The body is the earthed housing, air duct and mount of a static-eliminator bar. From the middle of the emitter axis, its ends lie at ±227.5 mm, and 20 live needle tips stand 20 mm apart, 6.7 mm forward; they need earthed edges about 5 mm away, a front face 2 mm or more ahead, and access for a brush. The needles slide in endwise with 14.7 mm discs, whose 2.9 mm keys reach 9.1 mm back. M4 screws enter the back, level with the axis, at ±211.5, 186 and 220.5 mm. G1/8 connectors enter both ends, 13.5 mm above and 3 mm behind the axis; air at up to 6 bar leaves beside each needle, at most 180 L/min at 3 bar. M4 bolt heads, 7 mm across flats, must slide along the back. Limits are 50 mm height, 30 mm depth and 520 g, for 2,000 a year.

Everything but the windows, jets, ports and screw holes runs the full length, so I extrude the body in 6063-T6, saw it to 455 mm, then mill, drill and anodise it.

The 15 mm bore clears the discs by 0.15 mm all round, and a 3.2 mm keyway stops them turning. Windows of 12 × 9.5 mm put earthed edges 4.75 mm from each tip. The front face stands 2.8 mm ahead of the tips.

The air passage is 8.4 mm across, 0.4 mm under the G1/8 tap drill, so the drill cleans up all round. Twenty 0.5 mm jets total 3.9 mm² and pass about 150 L/min. They start square in the riser of a crease, 1.5 mm above its lip, which leaves room for a 3 mm drill bush.

A slot 7.3 mm wide with 2 mm lips holds the bolt heads. A closed chamber keeps the walls even and saves about 100 g; without it the body would weigh some 560 g.

The part in CadQuery (millimetres):

```python
"""Body."""

from math import cos, radians, sin
import cadquery as cq

LENGTH, HEIGHT, WALL = 455, 42, 2
EMITTERS, PITCH = 20, 20
AXIS_HEIGHT = 13
TOP = HEIGHT - AXIS_HEIGHT
FRONT = -9.5
BACK = 15
FACE_H, BEVEL = 12, 4
BROW, CROWN = (-1.5, 23), (6.5, TOP)  # lower and upper edge of the top bevel
EDGE_R, CORNER_R = 0.4, 1.5
WINDOW_W, WINDOW_H, WINDOW_DEPTH = 12, 9.5, 4.2
WINDOW_R = 1.2  # left by the end mill
BORE = 15
KEYWAY_W, KEYWAY_TO = 3.2, 9.5
TIP_WAY_Y = -8  # a groove that faces the keyway lets the tips pass on their way in
SPINE = 4  # metal under the screws in the back
CHAMBER = [(-0.5, 21), (6, 21), (10, 17), (10, 14.5), (13, 14.5), (13, 27), (7.5, 27)]  # keeps the walls even
AIR_AT = (3, 13.5)
AIR_D = 8.4  # leaves stock for the ports' tap drill
PORT_D = 9.73
PORT_DEPTH = 10
PORT_DRILL = 8.8
PORT_DRILL_DEPTH = 13
LIP, RISER = 6.5, 2.4  # the crease: the jets start square in its open riser, and blow along the lip
JET_D, JET_ANGLE, JET_DEPTH, JET_RISE = 0.5, 20, 4.5, 1.5  # the rise over the lip is room for a 3 mm drill bush
SLOT_W, SLOT_H, SLOT_MOUTH = 7.3, 3.2, 4.3  # for ISO 4017 M4 heads
SLOT_Z = 9  # the washers pass the screws in the back
M4 = 4
END = LENGTH / 2
STOP_X = END - 16
CLIP_X = END - 7
EARTH_X = 186
BACK_HOLES = [-STOP_X, EARTH_X, STOP_X, CLIP_X]


def on_lip(along, above=0):
    """(y, z) of a place counted along the air lip from the window face's upper edge."""
    a = radians(JET_ANGLE)
    return FRONT + along * cos(a) - above * sin(a), FACE_H / 2 + along * sin(a) + above * cos(a)


JET_AT = on_lip(LIP, JET_RISE)
JET_WAY = (0, cos(radians(JET_ANGLE)), sin(radians(JET_ANGLE)))

chin = -FACE_H / 2 - BEVEL
flange = BACK - WALL
end = cq.Workplane("YZ", origin=(-END, 0, 0))

chamber = end.polyline(CHAMBER).close().extrude(LENGTH).edges("|X").fillet(WALL / 2)
slot = end.moveTo(flange - SLOT_H / 2, SLOT_Z).rect(SLOT_H, SLOT_W).extrude(LENGTH)
mouth = end.moveTo(flange, SLOT_Z).rect(2 * WALL, SLOT_MOUTH).extrude(LENGTH)
bore = end.circle(BORE / 2).extrude(LENGTH)
keyway = (
    end.moveTo((TIP_WAY_Y + KEYWAY_TO) / 2, 0)
    .rect(KEYWAY_TO - TIP_WAY_Y, KEYWAY_W)
    .extrude(LENGTH)
    .edges("|X")
    .fillet(EDGE_R)
)
air = end.pushPoints([AIR_AT]).circle(AIR_D / 2).extrude(LENGTH)

body = (
    end.polyline([
        (FRONT, FACE_H / 2), (FRONT, -FACE_H / 2), (FRONT + BEVEL, chin), (SPINE, chin), (-chin, -SPINE),
        (flange, -SPINE), (flange, -AXIS_HEIGHT), (BACK, -AXIS_HEIGHT), (BACK, TOP), CROWN, BROW,
        on_lip(LIP, RISER), on_lip(LIP),
    ])
    .close()
    .extrude(LENGTH)
    .edges("|X")
    .filter(lambda e: e.Center().z > AIR_AT[1])
    .fillet(CORNER_R)
    .cut(slot)
    .cut(mouth)
    .edges("|X")
    .filter(lambda e: e.Center().z < AIR_AT[1])
    .fillet(EDGE_R)
    .cut(bore)
    .cut(keyway)
    .cut(air)
    .cut(chamber)
)

# windows; the mill breaks their edges by 0.2
windows = (
    cq.Workplane("XZ", origin=(0, FRONT, 0))
    .rarray(PITCH, 1, EMITTERS, 1)
    .rect(WINDOW_W, WINDOW_H)
    .extrude(-WINDOW_DEPTH)
    .edges("|Y")
    .fillet(WINDOW_R)
)
body = body.cut(windows)

# jets
jets = (
    cq.Workplane(cq.Plane(origin=(0, *JET_AT), xDir=(1, 0, 0), normal=JET_WAY))
    .rarray(PITCH, 1, EMITTERS, 1)
    .circle(JET_D / 2)
    .extrude(JET_DEPTH)
)
body = body.cut(jets)

# air ports
for diameter, depth in ((PORT_D, PORT_DEPTH), (PORT_DRILL, PORT_DRILL_DEPTH)):
    for x in (-END, END - depth):
        port = cq.Workplane("YZ", origin=(x, *AIR_AT)).circle(diameter / 2).extrude(depth)
        body = body.cut(port)

# stop, earth and clip screws
screws = (
    cq.Workplane("XZ")
    .pushPoints([(x, 0) for x in BACK_HOLES])
    .circle(M4 / 2)
    .extrude(-BACK)
)
body = body.cut(screws)

result = body
```
